Needed: 40,000 seals a year for the rim of a pool robot's filter basket. When the lid shuts, they keep dirty water from passing over the rim.

The basket's outer wall is 218.8 x 159.8 mm at the rim, with 8.4 mm corners. Its back is notched by an arc of 50.6 mm radius, centred 5.6 mm behind the back wall. The rim rises 12 mm from front to back over 153 mm. It has a groove 1.5 mm wide and 2 deep, which begins 1.6 mm outside that wall.

A rib under the lid follows the same outline, from 1.4 to about 3 mm inside the wall. Its edge stops 1.8 mm above the rim. The water inside the basket has the higher pressure, by 0.02 bar at most. The lid closes by hand and must not need force. The seal must stay in place when the basket is emptied and hosed out.

The lid is shut by hand, so I don't squeeze a solid cord. A thin lip bends with far less force.

The seal has a tongue and a lip, moulded as one in TPE. The tongue is 2.1 mm wide in the 1.5 mm groove, so it grips by 0.3 mm on each side and stays in when the basket is hosed out. TPE yields but keeps its volume, so the groove's 1.5 x 2 = 3 mm² takes only 3 / 2.1 = 1.4 mm of the tongue's length. With 2 mm of tongue for the groove, the seal would stand 0.6 mm too high, and the rib would bend the lip by 1.8 mm. So the tongue is 4.4 mm high overall: 1.4 mm that fills the groove, and 3 mm that stands above the rim. From the tongue's top a lip 0.7 mm thick reaches inward to 4.4 mm inside the wall, past the lid's rib.

The rib's edge ends 1.2 mm below the lip's free height and bends it down by that much. The lip then still has about 1 mm of air under it and doesn't bottom out. Water in the basket gets under the lip and presses it up against the rib, so a fuller filter seals better. The whole seal follows the rim's slope.

The part in build123d (millimetres):

```python
"""Rim seal. A tongue in the rim's groove, and a thin lip that the lid's rib presses down"""

import math
from build123d import *

BASKET_HALF, BASKET_FRONT_Y, BASKET_BACK_Y, BASKET_Z = 106, -84, 69, 106  # at its floor
BASKET_DRAFT = 1.2
BASKET_NOTCH_R = 54
RIM_FRONT_Z, RIM_BACK_Z = 257, 269  # at the top of its seal
RIM_GROOVE = (1.6, 3.1)
SEAL_HEIGHT = 3
TONGUE_DEPTH = 1.4  # below the rim; squeezed from 2.1 to 1.5 wide, it fills the groove's depth of 2
SEAL_LIP = -4.4
SEAL_LIP_T = 0.7
PUMP_Y = 78
TAN = lambda degrees: math.tan(math.radians(degrees))
across = lambda x: Plane.YZ.offset(x)  # its sketch is y, z; it faces +x


def oblong(x0, x1, y0, y1):
    return [(x0, y0), (x1, y0), (x1, y1), (x0, y1)]


def outline(points, plane=Plane.XY, radius=0):
    """A polygon on a plane, facing as the plane does, with its corners rounded."""
    area = sum(a[0] * b[1] - a[1] * b[0] for a, b in zip(points, [*points[1:], points[0]]))
    face = Face(Wire.make_polygon(points if area > 0 else points[::-1]))
    return plane * (face.fillet_2d(radius, face.vertices()) if radius else face)


def prism(points, plane, height, radius=0):
    return Solid.extrude(outline(points, plane, radius), plane.z_dir * height)


def basket_plan(z, grown=0.0):
    """The basket's outer face at height z: a rectangle, notched round the outlet."""
    out = (z - BASKET_Z) * TAN(BASKET_DRAFT) + grown
    with BuildSketch() as plan:
        add(outline(oblong(-BASKET_HALF - out, BASKET_HALF + out, BASKET_FRONT_Y - out, BASKET_BACK_Y + out), radius=5 + out))
        with Locations((0, PUMP_Y)):
            Circle(BASKET_NOTCH_R - out, mode=Mode.SUBTRACT)
    return Pos(0, 0, z) * plan.face()


def under_rim(lift=0.0):
    """All that lies under the seal's sloping top, which is SEAL_HEIGHT above the basket's rim; lift raises it."""
    slope = (RIM_BACK_Z - RIM_FRONT_Z) / (BASKET_BACK_Y - BASKET_FRONT_Y)
    top = [(y, RIM_FRONT_Z + lift + slope * (y - BASKET_FRONT_Y)) for y in (190, -190)]
    return prism([(-190, 0), (190, 0), *top], across(-190), 380)


def rim_band(inner, outer, low, high):
    """A band along the sloping rim, between two distances out from the wall and two heights."""
    plan = Pos(0, 0, 5) * (basket_plan(RIM_BACK_Z, outer) - basket_plan(RIM_BACK_Z, inner)).face()
    return (Solid.extrude(plan, (0, 0, -40)) & under_rim(high)) - under_rim(low)


with BuildPart() as seal:
    add(rim_band(RIM_GROOVE[0] - 0.3, RIM_GROOVE[1] + 0.3, -SEAL_HEIGHT - TONGUE_DEPTH, 0))
    add(rim_band(SEAL_LIP, RIM_GROOVE[1], -SEAL_LIP_T, 0))

result = seal.part
```
